This post holds a round charging pad upright on a display stand. Datum is the centre of the post's foot, on the stand's top, with the robot arriving from -x. The pad is 160 mm across and weighs about 0.8 kg. Its back lies at x = -15 mm and its axis 131 mm up. Two M4 screws come through it at heights of 55.8 and 206.2 mm, on the centre line, and reach 6 mm past its back.

From below, two M5 bolts at x = ±8 mm reach 12 mm into the post. A cap closes the top at 213 mm, with two 3.8 mm pegs, 2.5 mm long, at x = ±8 mm. Behind, keep inside x = 40 mm. Visitors may pull with 100 N at 211 mm height, any way; let it give no more than 1 mm. Indoor use, in full view, 25 a year.

A pull sideways is the hard case, because the post should look slim from the front. Flat bar of 30 x 15 mm in 6061-T6 sees 21.1 N·m on 30 × 15²/6 = 1,125 mm³, which is 19 MPa. Its top moves 0.54 mm. At 10 mm thickness it would move 1.8 mm, so stiffness sets the size, not strength.

The bar is sawn to 213 mm and keeps its drawn faces; everything else is drilling and tapping. The pad's two M4 threads sit in the narrow front face, 10 mm deep for screws that reach 6 mm. The foot has two M5 threads, 14 mm deep.

Two 4 mm holes in the top, 3 mm deep, take the cap's pegs. The front one ends 1.8 mm above the upper M4 thread, so it can't go much deeper. Anodising gives a finish that bears handling.

The part in CadQuery (millimetres):

```python
"""Pad post."""

import cadquery as cq

CORE = {2.5: 2.05, 3: 2.5, 4: 3.3, 5: 4.2}  # tap drills
RUN_OUT = 3  # drilled depth under a blind thread
PAD_Z = 131
POCKET_R = 75.2
POST_L = 30
POST_W = 15
POST_H = 213
POST_BOLT_X, POST_BOLT_THREAD, POST_THREAD = 8, 14, 10
PEG_X, PEG_D, PEG_L = 8, 4, 3


def blind_thread(holes, d, depth, run_out=RUN_OUT):
    """A tapped hole at each point, along the workplane's normal, with the drill's run-out under it."""
    thread = holes.circle(d / 2).extrude(depth)
    core = holes.circle(CORE[d] / 2).extrude(depth + run_out)
    return thread.union(core)


PAD_POST_HOLES = (PAD_Z - POCKET_R, PAD_Z + POCKET_R)

side_holes = cq.Workplane("YZ", origin=(-POST_L / 2, 0, 0)).pushPoints([(0, z) for z in PAD_POST_HOLES])
bolt_holes = cq.Workplane("XY").pushPoints([(s * POST_BOLT_X, 0) for s in (-1, 1)])
pegs = (
    cq.Workplane("XY", origin=(0, 0, POST_H))
    .pushPoints([(-PEG_X, 0), (PEG_X, 0)])
    .circle(PEG_D / 2)
    .extrude(-PEG_L)
)

bar = (
    cq.Workplane("XY")
    .box(POST_L, POST_W, POST_H, centered=(True, True, False))
    .cut(blind_thread(side_holes, 4, POST_THREAD))
    .cut(blind_thread(bolt_holes, 5, POST_BOLT_THREAD))
    .cut(pegs)
)

result = bar
```
